- Job: front end of a drawer that slides into a robot fish's hull. It joins two guide rods, a lead screw, a floor and a tray.
- Datum: x aft from the snout, y across, z up from the body's axis.
- Rods: 5.96 mm, through the plate at y = ±16, z = -39, and on into hull bosses that end at x = 111. Retaining clips sit on them from x = 119.3.
- Lead screw: 8 mm, turning at up to 500 rpm; its tip ends at x = 115, at y = 0, z = -39.
- Floor: 46 mm wide, z = -55 to -51, starts at x = 119. A stop block in one piece with it, 15 mm wide, from x = 119 to 131, rises to z = -47 in the middle; pilot holes for 2.9 mm screws at y = ±3.6, z = -51, half in the floor and half in the block.
- Tray: underside at z = 20; holes for 2.9 mm screws at x = 116, y = ±19.
- The drawer must not touch the bosses before the hull's seal closes.
- Load: 24 N along the screw. Dry, no lubrication planned. 100 a year.

The screw's tip turns in this plate without grease, so the plate itself should be a bearing material. Acetal sheet does that, and its outline cuts cleanly by laser.

At 6 mm thick, from x = 113 to 119, it leaves 2 mm to the hull bosses. The screw runs in a blind 8.1 mm bore, 4.2 mm deep. The bore's floor stands 0.2 mm ahead of the tip, so it carries no thrust in normal running and catches the screw in a knock.

Rod holes of 6 mm and the screw's bore are cut in one set-up on the mill, because the three must stay parallel and in line with the moving table. The laser alone would leave them tapered.

Two 3.1 mm holes take the floor's screws. Two 2.5 mm pilots, 8.5 mm deep, enter the top edge for the tray. The lower corners are rounded at 8 mm, and a 28 × 36 mm window opens the middle.

CAD program (CadQuery, mm):

```python
"""End plate. Front of the drawer, drawn in (y, z); the program's own z runs aft from x = 113. The lead screw's tip runs in its blind bore."""

import cadquery as cq

SIDES = (-1, 1)
SLIDER_Z = -39
ROD_Y = 16
ROD_D = 6
SCREW_X = 115
SCREW_D = 8
PILOT = (2.5, 8.5)
FLOOR_Z = (-55, -51)
END_PLATE_X = (113, 119)
END_PLATE_W = 46
POST_Y = (15, 23)
END_SCREWS = [(s * 3.6, -51) for s in SIDES]
END_PLAY = 0.2
TRAY_Z = (20, 23)
TRAY_SCREWS = [(sum(END_PLATE_X) / 2, s * sum(POST_Y) / 2) for s in SIDES]

SCREW_SEAT = (SCREW_D + 0.1, SCREW_X - END_PLAY - END_PLATE_X[0])  # diameter and floor
THICKNESS = END_PLATE_X[1] - END_PLATE_X[0]

window = (
    cq.Workplane("XY")
    .center(0, -6)
    .rect(END_PLATE_W - 18, 36)
    .extrude(THICKNESS)
    .edges("|Z")
    .fillet(6)
)

pilots = (
    cq.Workplane("XZ", origin=(0, TRAY_Z[0], 0))
    .pushPoints([(y, x - END_PLATE_X[0]) for x, y in TRAY_SCREWS])
    .circle(PILOT[0] / 2)
    .extrude(PILOT[1])
)

plate = (
    cq.Workplane("XY")
    .center(0, (FLOOR_Z[0] - 1 + TRAY_Z[0]) / 2)
    .rect(END_PLATE_W, TRAY_Z[0] - FLOOR_Z[0] + 1)
    .extrude(THICKNESS)
    .faces("<Y")
    .edges("|Z")
    .fillet(8)
    .cut(window)
    .faces(">Z")
    .workplane(origin=(0, 0, 0))
    .pushPoints([(s * ROD_Y, SLIDER_Z) for s in SIDES])
    .hole(ROD_D)
    .pushPoints(END_SCREWS)
    .hole(3.1)
    .pushPoints([(0, SLIDER_Z)])
    .hole(SCREW_SEAT[0], THICKNESS - SCREW_SEAT[1])
    .cut(pilots)
)

result = plate
```
